Housing for a twin-piston air actuator, 3,000 a year. Datum: where the horizontal piston axis crosses the upright pinion axis.

- Two 100 mm pistons. Their seals work up to 88 mm from the datum and stand 101.2 mm across when free.
- Pinion, fitted from below: runs in 52 mm at the foot and 22 mm at the top. Its 50 mm stop cam turns 38.5 to 48.5 mm up, under a 1 mm washer.
- Foot, 66 mm down: ISO 5211 F07, M8 on 70 mm, 55 x 3 mm spigot.
- Top, 66 mm up: M5 at 80 x 30 mm.
- Side: NAMUR, M5 at 24 x 32 mm, G1/4 ports 24 mm apart. One feeds between the pistons, the other behind both.
- Two M8 stop screws, 18 mm either side of the pinion and 44 mm up, each pushed with 20.2 kN.
- End caps: M8 at 84 x 94 mm.

Air reaches 8 bar. Rooms are hosed down. One fitter lifts the whole valve, 16 kg at most.

Bore, mounting faces and an air channel all run the same way, so one extruded section makes them together. 6063 extrudes well and keeps the weight down. The piece is sawn to 206 mm, machined, honed and hard anodised against wear and wet.

- **Wall:** 5 mm at the sides of the bore. At 8 bar that is 0.8 × 50 / 5 = 8 MPa. Thicker pads give screws, ports and the pinion's bearings their depth.
- **Air:** a 5 mm void in the wall feeds the space behind both pistons, so no outside pipe is needed. It is plugged at the ends and opens sideways into the mouths.
- **Mouths:** 101.5 mm across, so a free seal passes those openings untouched. A 15° lead then squeezes it into the bore.
- **Cam pocket:** the 52 mm pinion bore carries on up to a flat roof at 50 mm, which gives the cam its room.
- **Stop threads:** about 25 mm of M8 engages. 20,200 / (π × 8 × 25) = 32 MPa, so the aluminium needs no inserts.

The part in CadQuery (millimetres):

```python
"""Cylinder. The origin is the datum; the bore lies along Z, Y is up and the NAMUR side faces -X."""

import math
import cadquery as cq

PLUS_X = (1, 0, 0)
PLUS_Y = (0, 1, 0)
MINUS_Y = (0, -1, 0)
PITCH = {3: 0.5, 4: 0.7, 5: 0.8, 6: 1, 8: 1.25}
G14 = 13.16
G14_CORE = 11.8
F07_PCD = 70
SPIGOT_D = 55
HALF_L, HALF_H, BARREL_R, SHOULDER_Y, SHOULDER_Z, TOP_RAIL, FOOT_RAIL = 103, 66, 55, 49, 56, 23, 43.5
PAD_Y, PAD_TOP, NAMUR_Z, NAMUR_X, NAMUR_H = 60, -10, -34, 12, 16  # NAMUR pad, M5 at 24 x 32
TOP_X, TOP_Y = 40, 15  # VDI/VDE 3845, M5 at 80 x 30
TIE_Y, TIE_Z, STOP_X, STOP_Z = 42, 47, 18, 44
BORE_R, LOW_D, HIGH_D, ROOF_Z, RECESS_H = 50, 52, 22, 50, 3.2
MOUTH_R, MOUTH_X, MOUTH_LEAD, PINION_LEAD = 50.75, 96, 2.8, (0.8, 1.4)  # the mouths pass a piston's ring untouched; lead-ins of 15 and 30 degrees
GALLERY, GALLERY_D, CROSSWAY_X, CROSSWAY_W, CROSSWAY_D = (-41.5, -38), 5, 96.5, 2, 20
PLUG_SEAT = (6, 3.5)


def turned(profile, plane=cq.Plane.named("XY")):
    """Revolves corners (radius, height) about the normal of a plane."""
    solid = cq.Workplane("XZ").polyline(profile).close().revolve(360, (0, 0, 0), (0, 1, 0)).val()
    return cq.Workplane(obj=solid.moved(cq.Location(plane)))


def polar(radius, angle):
    return radius * math.cos(math.radians(angle)), radius * math.sin(math.radians(angle))


def on_circle(pcd, start=45):
    return [polar(pcd / 2, start + 90 * k) for k in range(4)]


def corners(u, v):
    return [(u, v), (-u, v), (-u, -v), (u, -v)]


def hole(at, along, d, depth, **more):
    return dict(at=at, along=along, d=d, depth=depth, **more)


def tapped(at, along, size, length):
    return hole(at, along, round(size - PITCH[size] + 0.01, 1), length + 2 * PITCH[size], tap=size, tap_depth=length)


def drill(h):
    """A hole with its drill point, and its thread at the major diameter."""
    r, depth = h["d"] / 2, h["depth"]
    profile = [(0, 0)]
    if "tap" in h:
        profile += [(h["tap"] / 2, 0), (h["tap"] / 2, h["tap_depth"]), (r, h["tap_depth"])]
    else:
        profile += [(r, 0)]
    profile += [(r, depth), (0, depth + (0 if h.get("flat") else 0.6 * r))]
    return turned(profile, cq.Plane(origin=h["at"], normal=h["along"]))


TOP_TAB = [(-TOP_RAIL - 1, SHOULDER_Z - 4), (TOP_RAIL + 1, SHOULDER_Z - 4), (TOP_RAIL, HALF_H), (-TOP_RAIL, HALF_H)]
FOOT_TAB = [(-FOOT_RAIL, -HALF_H), (FOOT_RAIL, -HALF_H), (FOOT_RAIL, 2 - SHOULDER_Z), (-FOOT_RAIL, 2 - SHOULDER_Z)]
PAD_TAB = [(-PAD_Y, -SHOULDER_Z), (2 - SHOULDER_Y, -SHOULDER_Z), (2 - SHOULDER_Y, PAD_TOP + 3), (-PAD_Y, PAD_TOP)]
TIES = corners(TIE_Y, TIE_Z)
PORT_DEPTH = 14
PORTS = [hole((-PAD_Y, NAMUR_Z, s * NAMUR_X), PLUS_X, G14_CORE, PORT_DEPTH, tap=G14, tap_depth=11.9, flat=True) for s in (1, -1)]
AIRWAYS = [hole((PORT_DEPTH - PAD_Y, NAMUR_Z + 3, NAMUR_X), PLUS_X, 4, 11), hole((PORT_DEPTH - PAD_Y, NAMUR_Z - 3.5, -NAMUR_X), PLUS_X, 4, 4)]  # A into the bore, B into the gallery
PAD_HOLES = [tapped((-PAD_Y, NAMUR_Z + v, w), PLUS_X, 5, 8) for w, v in corners(NAMUR_X, NAMUR_H)]
STOP_HOLES = [tapped((-SHOULDER_Y, STOP_Z, s * STOP_X), PLUS_X, 8, 39) for s in (1, -1)]
TOP_HOLES = [tapped((u, HALF_H, w), MINUS_Y, 5, 10) for w, u in corners(TOP_X, TOP_Y)]
BASE_HOLES = [tapped((u, -HALF_H, w), PLUS_Y, 8, 16) for u, w in on_circle(F07_PCD)]
TIE_HOLES = [tapped((u, v, s * HALF_L), (0, 0, -s), 8, 20) for u, v in TIES for s in (1, -1)]
PLUG_SEATS = [hole((*GALLERY, s * HALF_L), (0, 0, -s), *PLUG_SEAT, flat=True) for s in (1, -1)]
MOUTH = [(MOUTH_R + 0.2, HALF_L), (MOUTH_R, HALF_L - 0.4), (MOUTH_R, MOUTH_X), (BORE_R, MOUTH_X - MOUTH_LEAD)]
CROSSWAY_AT = polar(math.hypot(*GALLERY) - CROSSWAY_D / 2, math.degrees(math.atan2(GALLERY[1], GALLERY[0])))


def end_plane():
    return cq.Workplane("XY", origin=(0, 0, -HALF_L))


def cylinder_body():
    length = 2 * HALF_L
    shoulders = cq.Workplane("XY").box(2 * SHOULDER_Y, 2 * SHOULDER_Z, length).edges("|Z").fillet(1)
    top = end_plane().polyline(TOP_TAB).close().extrude(length).edges("|Z").edges(">Y").fillet(1.5)
    feet = end_plane().polyline(FOOT_TAB).close().extrude(length).edges("|Z").edges("<Y").fillet(1)
    pad = end_plane().polyline(PAD_TAB).close().extrude(length).edges("|Z").edges("<X").fillet(1)
    return (
        end_plane().circle(BARREL_R).extrude(length)
        .union(shoulders)
        .union(top)
        .union(feet)
        .union(pad)
        .cut(end_plane().circle(BORE_R).extrude(length))
        .cut(end_plane().center(*GALLERY).circle(GALLERY_D / 2).extrude(length))
    )


(wide, deep), foot = PINION_LEAD, RECESS_H - HALF_H
cylinder = cylinder_body().cut(
    turned([(0, -HALF_H), (SPIGOT_D / 2, -HALF_H), (SPIGOT_D / 2, foot), (LOW_D / 2 + wide, foot), (LOW_D / 2, foot + deep), (LOW_D / 2, ROOF_Z),
            (HIGH_D / 2 + wide, ROOF_Z), (HIGH_D / 2, ROOF_Z + deep), (HIGH_D / 2, HALF_H), (0, HALF_H)], cq.Plane.named("ZX"))
)
for s in (1, -1):  # the gallery opens into the wide mouth behind each piston
    cylinder = cylinder.cut(turned([(r, s * z) for r, z in [(0, HALF_L), *MOUTH, (0, MOUTH[-1][1])]]))
    crossway = cq.Workplane("XY", origin=(*CROSSWAY_AT, s * CROSSWAY_X)).circle(CROSSWAY_D / 2).extrude(s * CROSSWAY_W)
    cylinder = cylinder.cut(crossway)
for h in PORTS + AIRWAYS + PAD_HOLES + STOP_HOLES + TOP_HOLES + BASE_HOLES + TIE_HOLES + PLUG_SEATS:
    cylinder = cylinder.cut(drill(h))

result = cylinder
```
